Power at 13.56 MHz enters a 1 kW matching network along a copper rod. This part joins the rod's front end to the terminal of the load capacitor, where the series coil also starts.

Datum: centre of the capacitor's terminal face, seen from the front.

- Terminal: 16 mm across, with an M5 thread.
- Coil end: clamped by the same M5 screw, its back 2 mm in front of the terminal face. It is flat and 9.4 mm wide up to 11 mm above the screw. Higher up it swells into a 6.35 mm round tube, which rises straight up and reaches back to the plane of the terminal face.
- Rod: 8 mm across, with an M4 thread, 32 mm to the right and 71 mm up. Its end is level with the terminal face. Its height varies by up to 1 mm, its sideways place by a few tenths.
- Current: 4.5 A from the rod; 22 A passes between coil and terminal.
- Fan-cooled air, 10 to 50 °C.
- Yearly need: 200.

A flat L of 2 mm copper, cut by laser, links rod and terminal without a bend. The thickness fills the 2 mm between terminal and coil end, so the M5 screw clamps all three without straining the coil. Silver plating keeps the contact faces conductive; 22 A crosses the one at the coil end.

A straight strap would run into the coil's round tube. The L leaves the terminal sideways instead. Its lower arm is 16 mm wide, so its top edge is 8 mm above the screw, below the 11 mm where the tube begins to swell. It then rises directly under the rod.

The terminal hole is a round 5.5 mm. The rod's hole is an upright slot of 6.5 x 4.5 mm, which lets an M4 screw move 1.25 mm up or down. Sideways errors are taken by swinging the strap about the M5 screw. The rod is therefore clamped where it lies and not pulled over. Ends and corners are round, and tumbling takes off the sharp edges.

The part in FreeCAD (millimetres):

```python
"""Input strap, seen from the front: x to the right, y up, z toward the viewer.

The brief's datum, the centre of the terminal's face, is at LOAD on z = 0.
"""

import math

import FreeCAD as App
import Part
from FreeCAD import Vector

SHEET = 2
M4_CLEAR = 4.5
M5_CLEAR = 5.5
LOAD = (48, 40)
STRAP = 16
INPUT = (80, 111)


def line(start, end):
    return Part.LineSegment(Vector(*start), Vector(*end)).toShape()


def arc(start, middle, end):
    return Part.Arc(Vector(*start), Vector(*middle), Vector(*end)).toShape()


def plate(edges, thickness):
    """A flat plate on z = 0 from its outline."""
    return Part.Face(Part.Wire(edges)).extrude(Vector(0, 0, thickness))


half = STRAP / 2
lx, ly = LOAD
ix, iy = INPUT

# centre and radii of the bend
bx, by = ix - STRAP, ly + STRAP
outer = STRAP + half
inner = STRAP - half
c45 = math.sqrt(0.5)

strap = plate([
    line((lx, ly - half), (bx, ly - half)),
    arc((bx, ly - half), (bx + outer * c45, by - outer * c45), (ix + half, by)),
    line((ix + half, by), (ix + half, iy)),
    arc((ix + half, iy), (ix, iy + half), (ix - half, iy)),
    line((ix - half, iy), (ix - half, by)),
    arc((ix - half, by), (bx + inner * c45, by - inner * c45), (bx, ly + half)),
    line((bx, ly + half), (lx, ly + half)),
    arc((lx, ly + half), (lx - half, ly), (lx, ly - half)),
], SHEET)

# the rod is clamped where it lies
r = M4_CLEAR / 2
low, high = iy - 1, iy + 1
slot = plate([
    line((ix + r, low), (ix + r, high)),
    arc((ix + r, high), (ix, high + r), (ix - r, high)),
    line((ix - r, high), (ix - r, low)),
    arc((ix - r, low), (ix, low - r), (ix + r, low)),
], 3 * SHEET)
slot.translate(Vector(0, 0, -SHEET))

hole = Part.makeCylinder(M5_CLEAR / 2, 3 * SHEET, Vector(lx, ly, -SHEET))

result = strap.cut(slot).cut(hole)
Part.show(result)
```
